- Carries the hinge of a sprung castor arm under a robot's chassis. Six a year.
- Datum: the chassis's flat underside, and the centre of the hinge pin in plan.
- The pin is 8 mm in diameter, level, 30 below the underside.
- The arm is 44 wide along the pin, with a bush flange 1 thick on each side. Its eye is 24 across, and it swings 5°.
- Two M5 countersunk screws come down through the chassis on the pin's line, 14 each side of centre, and reach 11.4 below the underside.
- Square to the pin, a second hinge lies 44 away on one side. On the other a spring begins 22 away.
- The spring pulls the pin down with up to 73 N. The castor, 90 out, adds about 16 N along the pin when it meets a floor lip. A stop above the castor takes any harder load.
- Near the floor: dust and mop water.

The arm has to turn freely without rocking, so it needs support on both sides: a fork. At six a year it is milled from 6061 bar, which doesn't rust near a wet floor, and tumbled to break its edges.

Arm and flanges measure 46 mm, and the slot is 46.2 mm, so side play is only 0.2 mm. The cheeks are 7.9 mm thick. A floor lip loads them unevenly, but even all 73 N on one cheek presses with only 73 / (7.9 x 8) = 1.2 MPa, so strength decides nothing here. Both 8 mm eyes are reamed in line, or the pin would bind.

The back is 11 mm thick, all of it thread for the two M5 screws. The slot's roof is 19 mm above the pin and clears the 12 mm radius of the arm's eye. The block is 24 mm deep across the pin, which leaves 20 mm to its neighbour and 10 mm to the spring.

CAD program (CadQuery, mm):

```python
"""Pivot block. The fork in which a swing arm turns; its top is at z = 0."""

import cadquery as cq

CHASSIS_Z = 90
CASTOR_PLATE = (60, 44, 2.5)
PIVOT_Z = 60
PIVOT_D = 8
SWING_T = CASTOR_PLATE[1]
CLEVIS, CLEVIS_BACK, CLEVIS_HOLES = (SWING_T + 18, 24, 42), 11, [(s * 14, 0) for s in (1, -1)]

bottom = cq.Workplane("XY", origin=(0, 0, -CLEVIS[2]))

slot = (
    bottom.box(SWING_T + 2.2, CLEVIS[1], CLEVIS[2] - CLEVIS_BACK, centered=(True, True, False))
    .edges("|Y and >Z")
    .fillet(5)
)

pivot = (
    cq.Workplane("YZ", origin=(0, 0, PIVOT_Z - CHASSIS_Z))
    .circle(PIVOT_D / 2)
    .extrude(CLEVIS[0] / 2, both=True)
)

block = (
    bottom.box(*CLEVIS, centered=(True, True, False))
    .cut(slot)
    .cut(pivot)
    .faces(">Z")
    .workplane(origin=(0, 0, 0))
    .pushPoints(CLEVIS_HOLES)
    .hole(5, CLEVIS_BACK + 3)
)

result = block
```
